- Screws into a wine cork and pulls it; folds into a pocket handle.
- Datum: its pivot, a 3.0 mm rivet body across a 2.4 mm slot between two plates.
- A spring presses with about 150 N on a face 2.75 mm from the pivot. The worm must rest there both shut and at 90° open, and snap between the two.
- Corks: 24 mm across, 38 to 49 mm long. Pull 450 N, not always quite straight; screwing torque 1 N m, given by the plates.
- Shut, the first 19 mm lie inside a channel 6.4 mm wide. Its floor is 4.1 mm below the pivot there and rises to 1.7 mm below at 19 mm out.
- Further out it may be 12 mm thick and reach 74 mm from the pivot.
- Above the shut coil run the plates, 4.4 mm across in all. Their lower edge is an arc of 93 mm radius, from 7.9 mm above the pivot at 18 mm out to 2.0 mm below it at 60 mm out.
- Food contact, wine, rinsing.
- Quantity: 300,000 a year.

The pivot's eye must be 3.1 mm, wider than any wire that suits a cork, so the worm has two parts: a coil of 2.8 mm wire, butt-welded to a flat shank of 2.3 × 5.5 mm. Both are 420, hardened together to 50 HRC after welding, then polished and passivated. The weld needs pull tests.

The flat fills the slot with 0.1 mm to spare, so the plates turn it directly. Beside the eye 1.2 mm of metal is left on each side: 450 / (2 × 1.2 × 2.3) = 82 MPa. Its side and end are both 2.75 mm from the pivot and give the two rests. The 1.5 mm corner between them lifts the spring by 0.5 mm.

The coil has 4.2 turns at 8 mm pitch and is 8.2 mm across, with a 2.6 mm open core. Nominal torsion is 450 × 2.7 / 4.31 = 280 MPa; the rest of the strength is kept for crooked pulls. The ground tip lies within the coil's track.

The model, in FreeCAD:

```python
"""Worm. Its origin is the pivot and X runs along the coil, which slopes down by 3.5° along the shut handle."""

import math

import FreeCAD as App
import Part
from FreeCAD import Vector

EYE_D = 3.1
TANG_T = 2.3
WIRE_D = 2.8
COIL_R = 2.7
PITCH = 8
COIL_ORIGIN = Vector(21.5, -1.1, 0)  # on the coil's axis, where turn 0 has its crest
COIL_FROM, COIL_TO = 0.45, 4.66  # turns
NECK_MID = Vector(22.5, -0.6, 2.2)
FLAT_W, FLAT_RUN_OUT = 5.5, 1.2 * WIRE_D  # the flat shank fills the slot
SHANK_ANGLE, SHANK_L = 6.5, 13.5  # the flat, from the pivot on
TANG_H, TANG_CORNER_R = FLAT_W / 2, 1.5  # from the pivot to the flats for shut and open, and the corner between them
POINT_L, POINT_ROLL = 4, 25  # the wire's straight end, and how far round it toward the cork the tip lies; shut, it is beside the plate
FACET_L, FACET_SPREAD, FACET_ANGLE = 7, 27, 38


def outward(turns):
    """The direction from the coil's axis to the wire, at a number of turns."""
    angle = 2 * math.pi * turns
    return Vector(0, math.cos(angle), math.sin(angle))


def frame(origin, x_dir, z_dir):
    """The placement at an origin, with the directions of its X and Z."""
    return App.Placement(origin, App.Rotation(x_dir, z_dir.cross(x_dir), z_dir, "ZXY"))


def coil_line(start, end):
    """The right-hand helix of the wire's middle, between two numbers of turns."""
    helix = Part.makeHelix(PITCH, (end - start) * PITCH, COIL_R)
    helix.Placement = frame(COIL_ORIGIN + Vector(start * PITCH, 0, 0), outward(start), Vector(1, 0, 0))
    return helix


def turn(axis, angle):
    """A rotation about an axis through the origin."""
    return App.Placement(Vector(0, 0, 0), App.Rotation(Vector(*axis), angle))


def wire_section(center, direction):
    """The round outline of the wire, square to a direction."""
    return Part.Wire([Part.makeCircle(WIRE_D / 2, center, direction)])


COIL = coil_line(COIL_FROM, COIL_TO)
COIL_EDGE = COIL.Edges[0]
COIL_START, COIL_END = COIL_EDGE.valueAt(COIL_EDGE.FirstParameter), COIL_EDGE.valueAt(COIL_EDGE.LastParameter)
COIL_START_DIR, COIL_END_DIR = COIL_EDGE.tangentAt(COIL_EDGE.FirstParameter), COIL_EDGE.tangentAt(COIL_EDGE.LastParameter)
SHANK_DIR = Vector(math.cos(math.radians(SHANK_ANGLE)), math.sin(math.radians(SHANK_ANGLE)), 0)
NECK_START = SHANK_DIR * (SHANK_L + FLAT_RUN_OUT)
NECK = Part.BSplineCurve()
NECK.interpolate(Points=[NECK_START, NECK_MID, COIL_START], InitialTangent=SHANK_DIR, FinalTangent=COIL_START_DIR)
END = frame(COIL_END, COIL_END_DIR * -1, outward(COIL_TO))  # X back along the wire, Z outward
POINT = END * turn((1, 0, 0), -POINT_ROLL) * App.Placement(Vector(-POINT_L, 0, -WIRE_D / 2), App.Rotation())  # the tip: within the coil's track, at the wire's leading side

flat = Part.makeBox(TANG_H + SHANK_L, FLAT_W, TANG_T, Vector(-TANG_H, -FLAT_W / 2, -TANG_T / 2))
corners = [e for e in flat.Edges if e.BoundBox.XMax < 0 and e.BoundBox.ZLength > TANG_T / 2]
flat = flat.makeFillet(TANG_CORNER_R, corners)
flat = flat.cut(Part.makeCylinder(EYE_D / 2, TANG_T + 2, Vector(0, 0, -TANG_T / 2 - 1)))
flat = flat.rotated(Vector(0, 0, 0), Vector(0, 0, 1), SHANK_ANGLE)

slot_section = Part.makePolygon([
    Vector(-FLAT_W / 2, -TANG_T / 2, 0),
    Vector(FLAT_W / 2, -TANG_T / 2, 0),
    Vector(FLAT_W / 2, TANG_T / 2, 0),
    Vector(-FLAT_W / 2, TANG_T / 2, 0),
    Vector(-FLAT_W / 2, -TANG_T / 2, 0),
])
run_out = Part.makeLoft([slot_section, wire_section(Vector(0, 0, FLAT_RUN_OUT), Vector(0, 0, 1))], True)
run_out.Placement = frame(SHANK_DIR * SHANK_L, Vector(0, 0, 1).cross(SHANK_DIR), SHANK_DIR)

neck = Part.Wire([NECK.toShape()]).makePipeShell([wire_section(NECK_START, SHANK_DIR)], True, False)
coil = COIL.makePipeShell([wire_section(COIL_START, COIL_START_DIR)], True, True)
point = Part.makeCylinder(WIRE_D / 2, POINT_L)
point.Placement = frame(COIL_END, outward(COIL_TO), COIL_END_DIR)

worm = flat.fuse(run_out).fuse(neck).fuse(coil).fuse(point)
for side in (1, -1):
    facet = Part.makeBox(FACET_L + 1, 2 * WIRE_D, WIRE_D, Vector(0, -WIRE_D, 0))
    facet.Placement = (
        POINT
        * turn((0, 0, 1), side * FACET_SPREAD)
        * turn((1, 0, 0), -side * FACET_ANGLE)
        * App.Placement(Vector(-1, -side * WIRE_D / 2, 0), App.Rotation())
    )
    worm = worm.cut(facet)

result = worm.removeSplitter()
Part.show(result)
```
